- Holds a guide roller's bearing on its bolt, and lets the fitter move the roller sideways against a rail to take out play.
- Datum: top face of the plate on which it stands.
- Bolt: M6, upright through the plate, held again above the roller.
- Bearing: 6800 (10 × 19 × 5), underside 16 mm up. A collar of 12 mm presses on its inner ring from above.
- Roller: 50 mm across, its lower edge 15 mm up, so the tool must come in beneath.
- Adjustment wanted: at least 0.5 mm each way.
- Load: 50 N sideways if a cable jams.
- Once the bolt is tight, the setting must hold. Wet; 40 a year.

A bolt hole drilled off the bush's axis turns rotation into sideways movement. The throw is 0.75 mm, which gives that much each way. The 10 mm journal then keeps 1.1 mm of wall at its thinnest, beside the 6.2 mm hole.

The bush is turned from 13 mm hexagon bar in 303 stainless. The flats stay on the lower 12 mm, so an ordinary 13 mm spanner turns it from below the roller, with 3 mm between hexagon and rim. Above comes a 12 mm neck, which carries the bearing by its inner ring only.

The journal is 4.8 mm long in a 5 mm bearing. So the collar meets the ring before it meets the bush, and tightening the bolt clamps ring, bush and plate together. That friction holds the setting. The hole is drilled in a jig, which sets the throw.

The part in CadQuery (millimetres):

```python
"""Eccentric bush. Turned with a 13 mm spanner, it takes the play out of its guide roller.

z = 0 is the bearing's underside, 16 above the plate's top face, on which the foot stands at z = -16.
"""

import math

import cadquery as cq

SLIP = 0.01
B6800 = (10, 19, 5)
TOP_Z = 194
ROLLER_Z = 210
ECCENTRIC = 0.75
ROLLER_BOLT_HOLE = 6.2
BUSH_FLATS, BUSH_NECK, BUSH_TOP = 13, 4, B6800[2] - 0.2

throw = ECCENTRIC

foot, d, top = TOP_Z - ROLLER_Z, B6800[0] - SLIP, BUSH_TOP
bush = (
    cq.Workplane("XY", origin=(0, 0, foot))
    .polygon(6, BUSH_FLATS / math.cos(math.pi / 6))
    .extrude(-BUSH_NECK - foot)
    .faces(">Z").workplane()
    .circle(12 / 2)
    .extrude(BUSH_NECK)
    .faces(">Z").workplane()
    .circle(d / 2)
    .extrude(top)
    .faces(">Z").edges()
    .chamfer(0.3)
    .faces(">Z").workplane(origin=(throw, 0, top))
    .hole(ROLLER_BOLT_HOLE)
)

result = bush
```
